A steel cabinet door, 594 x 994 and 2.5 thick, must press evenly on its foam gasket, though it is locked at only two points 820 apart near one edge; this part keeps it straight, one on each side, 1,000 a year. The gasket pushes with up to 0.24 N per mm of edge and is squeezed by 2 mm. From the door's middle, M6 weld studs 16 long, with flanges 7.5 across, stand 224 to the side at heights 0 and ±400; lock nuts begin 241 out, the gasket lies 474 up and down, and other parts leave 28 mm of depth. Electricians also want places along it for small M4 fixings.

Between the locks the gasket tries to bow the door's edge, so the part needs depth more than weight. A channel 30 wide and 22 deep in 2.5 mm sheet, with its bends rounded to 5 outside, has a second moment of about 7,850 mm⁴. Alone, over 820 mm, it bows by 5 × 0.24 × 820⁴ / (384 × 210,000 × 7,850) = 0.9 mm, less than half the squeeze, and the door's own flange helps.

At 30 wide it passes the lock nuts by 2 mm. It is 900 long, so it covers the outer studs and ends short of the gasket.

Three 8 mm holes slip over the studs' flanges, so the channel lies flat on the door. Both cheeks have 4.5 mm holes every 25 mm for the electricians' fixings.

Laser and brake suit the simple section, and galvanised sheet needs no coating inside the cabinet.

The model, in CadQuery:

```python
"""Stiffener. A channel, pierced for accessories.
The origin is at its middle stud, on the door's inner face, 224 to the side of the door's middle; y points up the door and z into the cabinet."""

import cadquery as cq

DOOR_T = 2.5
STIFFENER_L = 900
STIFFENER_STUDS = (-400, 0, 400)
STIFFENER_W, STIFFENER_D, STIFFENER_HOLES, STIFFENER_HOLE_LEVEL = 30, 22, range(-400, 401, 25), 14


def channel(width, z0, r):
    """A bar from z0 up to the rim, its lower long edges rounded to r."""
    return (
        cq.Workplane("XY", origin=(0, 0, z0))
        .box(width, STIFFENER_L, STIFFENER_D - z0, centered=(True, True, False))
        .edges("|Y and <Z")
        .fillet(r)
    )


rail = channel(STIFFENER_W, 0, 2 * DOOR_T).cut(channel(STIFFENER_W - 2 * DOOR_T, DOOR_T, DOOR_T))

studs = (
    cq.Workplane("XY")
    .pushPoints([(0, y) for y in STIFFENER_STUDS])
    .circle(8 / 2)
    .extrude(DOOR_T)
)
cross_holes = (
    cq.Workplane("YZ")
    .pushPoints([(y, STIFFENER_HOLE_LEVEL) for y in STIFFENER_HOLES])
    .circle(4.5 / 2)
    .extrude(STIFFENER_W / 2, both=True)
)

result = rail.cut(studs).cut(cross_holes)
```
